- Holds a 20 × 10 × 4 mm magnet over a fingernail, and guides a slider that fits the nail's slope.
- Datum: lower pivot, a 2 mm pin, 16 long, knurled for 1 mm at one end. Distances are forward and up.
- Two links hang on the pin, each 3.8 to 6.3 mm from the mid-plane, with a bearing flange 0.5 proud outside and a 2 mm felt washer inside. Each is 7 wide, and 9 at its eye. They swing 150°. Folded, they rise forward from the pin at 65° for 8.8 mm, then run level, and lie 4.5 above the datum.
- Magnet centre: 16.8 forward, as high as possible; the coil is above.
- Slider: 14 × 7.3 mm, domed to R23. It swings 16° each way about a point 16.8 forward and 26 below, and floats 1.1 to each side. Its cross bar, 3.6 × 1.4 × 19.5, rides at R21. A finger saddle hangs under the slider and swings with it: keep R18.4 beside the slider, and R17.4 at the carrier's sides, free for it.
- A 1 mm screw dog, 4.7 behind the slider's middle, must lock the swing but not the float.
- Load: 10 N from the finger.
- 50 a year.

Curved slits, a vault and a side pocket in one small block suit powder printing, and PA12 leaves the magnet's field alone.

The magnet slides into a 20.3 × 4.3 mm pocket from one side, and is glued there with epoxy. The pocket's roof is only 0.85 mm thick, because every tenth there costs pull from the coil. The flat top meets the folded links.

Below, two 3.5 mm skirts stand 9.5 mm apart. Each has a 1.7 mm slit along the R21 arc, so the bar has just 0.3 mm of play. The vault between them has R23.2, 0.2 mm clear of the slider's dome. The flat bar meets the top of its slits after 0.12 mm, so the bar carries a push: 5 N at each skirt, 2.85 mm out from the slider, bends it to 14 MPa, a third of PA12's strength. Seven notches in the vault, 5.3° apart, take the dog; they run across the finger, which leaves the float free. Between notches and magnet 0.8 mm remains.

At the rear, two 1.25 mm ears and a 4.4 mm lug hold the pin, reamed in line. The slots between them are sized so that each felt is squeezed by a fifth, and their floors stop the links at 150°.

CAD program (build123d, mm):

```python
"""Magnet carrier. The origin is the lower pivot, in the mid-plane; forward is -x, and up is z."""

import math
from build123d import *

UPPER_T = 6
LOWER_T = 2.5
PLAY = 0.2
PRINT_PLAY = 0.3  # beside a printed face
LEAD_IN = 0.3
PRESS = 0.01  # a reamed hole under its bearing, or its knurled or grooved pin
PIN_D = 2
EDGE = 0.6  # radius in the magnet pocket's corners, and how far its roof ends short of the open side
RACE_D = 3
FLANGE_T = 0.5
SHIM_T, RACE_BOSS = 0.3, 0.3  # shims and printed bosses bear on the inner rings only
FELT_SQUEEZE = 0.2
LUG_FELT = (2, 8, 2)
LINK_W, LINK_EYE, LINK_BEND = 7, 4.5, 65
LOWER_LEG = 30.5
SHORT_LEG = 8.8
LOWER_STOP = 150
CARRIER_W, CARRIER_FRONT, CARRIER_BACK, SKIRT_END = 16.5, -28.5, -5.4, -9.9
CARRIER_NOSE, SKIRT_TOE, SKIRT_HEEL, CARRIER_EDGE = 2.5, 2, 2, 1.2  # radii
EAR_R, EAR_BOTTOM, EAR_BOSS = 4, -6.5, 0.2
MAGNET, MAGNET_X, MAGNET_ROOF = (20, 10, 4), -16.8, 1  # magnetised through its thickness, north up on every finger
TUNNEL_W, MOUTH_TOP, MOUTH_R, MOUTH_EDGE = 9.5, -4.2, 3, 0.8  # the arched opening in the front
ARC_R, ARC_TOP, ARC_SWING, ARC_SLOT = 21, -5, 16, 1.7
SKIRT_RELIEF = (18.4, 17.4)  # radii about the arc's centre at a skirt's inner and outer face: the saddle swings under them
CROSS_BAR = (3.6, 19.5, 1.4)
SLIDER_L, SLIDER_W, SLIDER_TOP, SLIDER_EDGE = 14, 7.3, 2, 0.8
LOCK_DOG = (1, 1.2)
LOCK_X = 4.7
LOCK_CATCH = 1
NOTCHES = 7


def step(point, length, angle):
    return point[0] + length * math.cos(math.radians(angle)), point[1] + length * math.sin(math.radians(angle))


LOWER_ELBOW = (LOWER_LEG, 0)
LOWER_PIVOT = step(LOWER_ELBOW, SHORT_LEG, -LINK_BEND)
PAIR_W = UPPER_T + 2 * FLANGE_T
LOWER_LINK_Y = PAIR_W / 2 + SHIM_T  # the lower links' inner faces
LINK_STACK = 2 * (LOWER_LINK_Y + LOWER_T)
CARRIER_TOP = -LOWER_PIVOT[1] - LINK_W / 2  # the folded links lie on it
CARRIER_LUG_Y, EAR_Y = LOWER_LINK_Y - LUG_FELT[2] * (1 - FELT_SQUEEZE), LINK_STACK / 2 + FLANGE_T + EAR_BOSS
MAGNET_AT = (MAGNET_X, CARRIER_TOP - MAGNET_ROOF - MAGNET[2] / 2)
ARC_CENTRE = (MAGNET_X, ARC_TOP - ARC_R)
VAULT_R, SIDE_PLAY = ARC_R + SLIDER_TOP + PLAY, (TUNNEL_W - SLIDER_W) / 2  # the vault clears the slider's dome; the cross bar takes a push
NOTCH_STEP = 2 * ARC_SWING / (NOTCHES - 1)
LOCK_TIP = math.sqrt(VAULT_R ** 2 - LOCK_X ** 2) + LOCK_CATCH - ARC_R  # over the cross bar


def curved_slot(centre, radius, middle, swing, width):
    """A slot along an arc, so many degrees to each side of its middle."""
    ends = (middle - swing, middle + swing)
    with BuildSketch() as slot:
        with Locations(centre):
            Circle(radius + width / 2)
            Circle(radius - width / 2, mode=Mode.SUBTRACT)
        Polygon(centre, *[step(centre, 2 * radius, end) for end in ends], align=None, mode=Mode.INTERSECT)
        with Locations(*[step(centre, radius, end) for end in ends]):
            Circle(width / 2)
    return slot.sketch


def at(point, y=0):
    return Pos(point[0], y, point[1])


NEAR, FAR = Rot(90, 0, 0), Rot(-90, 0, 0)  # a part's z toward the thumb's side, or away from it


def across(y):
    """A side plane at y; it faces the thumb's side."""
    return Plane.XZ.offset(-y)


def mouths(part, diameter):
    """The round edges of that diameter."""
    return [e for e in part.edges().filter_by(GeomType.CIRCLE) if abs(2 * e.radius - diameter) < 0.005]


def race_boss(height=RACE_BOSS):
    with BuildPart() as boss:
        Cone(RACE_D / 2 + RACE_BOSS, RACE_D / 2, height, align=(Align.CENTER, Align.CENTER, Align.MIN))
    return boss.part


def about_arc(section, swing):
    """Sweeps a section (y, radius) about the arc's centre, so many degrees to each side."""
    with BuildPart() as swept:
        with BuildSketch(Plane(Rot(0, -swing, 0) * Plane.YZ.location)):
            add(section)
        revolve(axis=Axis.Y, revolution_arc=2 * swing)
    return swept.part


open_leg = 180 - LINK_BEND - LOWER_STOP
bar_swing = ARC_SWING + math.degrees((CROSS_BAR[0] - ARC_SLOT) / 2 / ARC_R)
with BuildSketch() as vault:  # the slider's way between the skirts
    with Locations((0, VAULT_R)):
        Rectangle(TUNNEL_W, ARC_R / 2, align=(Align.CENTER, Align.MAX))
    fillet(vault.vertices().group_by(Axis.Y)[-1], SLIDER_EDGE)
with BuildSketch() as relief:
    inner, outer = SKIRT_RELIEF
    Polygon((0, inner / 2), (CARRIER_W, inner / 2), (CARRIER_W / 2, outer), (TUNNEL_W / 2, inner), (0, inner), align=None)
    mirror(about=Plane.YZ)
with BuildPart() as carrier:
    with BuildSketch(Plane.XZ) as side:
        Polygon((CARRIER_FRONT, SKIRT_END), (CARRIER_BACK, SKIRT_END), (CARRIER_BACK, EAR_BOTTOM), (EAR_R, EAR_BOTTOM), (EAR_R, EAR_R - PLAY),
                (CARRIER_BACK, CARRIER_TOP), (CARRIER_FRONT, CARRIER_TOP), align=None)
        for corner, radius in (((CARRIER_FRONT, CARRIER_TOP), CARRIER_NOSE), ((CARRIER_FRONT, SKIRT_END), SKIRT_TOE), ((CARRIER_BACK, SKIRT_END), SKIRT_HEEL), ((CARRIER_BACK, EAR_BOTTOM), 1),
                               ((EAR_R, EAR_BOTTOM), EAR_R), ((EAR_R, EAR_R), EAR_R), ((CARRIER_BACK, CARRIER_TOP), 2 * EAR_R)):
            fillet(side.vertices().sort_by_distance(corner)[0], radius)
    extrude(amount=CARRIER_W / 2, both=True)
    fillet(carrier.faces().filter_by(Axis.Y).edges(), CARRIER_EDGE)
    with BuildSketch(Plane.YZ.offset(MAGNET_X)) as mouth:
        with Locations((0, MOUTH_TOP)):
            Rectangle(TUNNEL_W, CARRIER_W, align=(Align.CENTER, Align.MAX))
        fillet(mouth.vertices().group_by(Axis.Y)[-1], MOUTH_R)
    extrude(amount=CARRIER_FRONT, mode=Mode.SUBTRACT)
    fillet([e for e in carrier.faces().sort_by(Axis.X)[0].edges() if abs(e.center().Y) < TUNNEL_W / 2 + PLAY and e.center().Z < 0], MOUTH_EDGE)
    with BuildSketch(Plane.YZ.offset(MAGNET_X)):
        with Locations((0, EAR_BOTTOM)):
            Rectangle(TUNNEL_W, CARRIER_W, align=(Align.CENTER, Align.MAX))
    extrude(amount=-CARRIER_FRONT, mode=Mode.SUBTRACT)
    with Locations(at(ARC_CENTRE)):
        add([about_arc(vault.sketch, ARC_SWING + math.degrees(SLIDER_L / 2 / ARC_R)), about_arc(relief.sketch, 60)], mode=Mode.SUBTRACT)
    with BuildSketch(Plane.XZ):  # notches for the lock screw's dog
        with Locations(ARC_CENTRE):
            with PolarLocations(0, NOTCHES, -ARC_SWING, NOTCHES * NOTCH_STEP):
                with Locations((LOCK_X, ARC_R + LOCK_TIP + PLAY)):
                    Rectangle(LOCK_DOG[0] + PRINT_PLAY, 2 * LOCK_CATCH, align=(Align.CENTER, Align.MAX))
    extrude(amount=LOCK_DOG[0] / 2 + SIDE_PLAY + PRINT_PLAY, both=True, mode=Mode.SUBTRACT)
    with BuildSketch(across(EAR_Y), across(-CARRIER_LUG_Y)):  # a slot for each lower link; its floor stops the open link
        with Locations((CARRIER_BACK, 0)):
            Rectangle(CARRIER_W, CARRIER_W * 2, align=(Align.MIN, Align.CENTER))
        with Locations(Location(step((0, 0), LINK_W / 2, open_leg - 90), open_leg)):
            Rectangle(CARRIER_W * 2, CARRIER_W * 2, align=(Align.CENTER, Align.MAX), mode=Mode.SUBTRACT)
        Circle(LINK_EYE + 2 * PLAY)
        with Locations(Location(step((0, 0), LINK_W / 2 + 2 * PLAY, 270 - LINK_BEND), 180 - LINK_BEND)):
            Rectangle(SHORT_LEG, LINK_W, align=(Align.MIN, Align.MAX))
    extrude(amount=EAR_Y - CARRIER_LUG_Y, mode=Mode.SUBTRACT)
    with Locations(Pos(0, EAR_Y, 0) * NEAR, Pos(0, -EAR_Y, 0) * FAR):
        add(race_boss(EAR_BOSS))
    with BuildSketch(Plane.XZ):
        add(curved_slot(ARC_CENTRE, ARC_R, 90, bar_swing, ARC_SLOT))
        Circle((PIN_D - PRESS) / 2)
    extrude(amount=CARRIER_W, both=True, mode=Mode.SUBTRACT)
    with BuildSketch(across(-MAGNET[1] / 2)):
        with Locations(MAGNET_AT):
            RectangleRounded(MAGNET[0] + PRINT_PLAY, MAGNET[2] + PRINT_PLAY, EDGE)
    extrude(amount=-CARRIER_W, mode=Mode.SUBTRACT)
    with Locations(at(MAGNET_AT, CARRIER_W / 2 - EDGE) * Pos((MAGNET[0] + PRINT_PLAY) / 2, 0, 0)):  # the pocket's roof ends before it thins to an edge
        Box(2 * MAGNET[0], CARRIER_W, MAGNET[2], align=(Align.MAX, Align.MIN, Align.MIN), mode=Mode.SUBTRACT)
    chamfer([e for e in mouths(carrier, PIN_D - PRESS) if abs(e.center().Y) > CARRIER_W / 2 - 0.1], LEAD_IN)

result = carrier.part
```
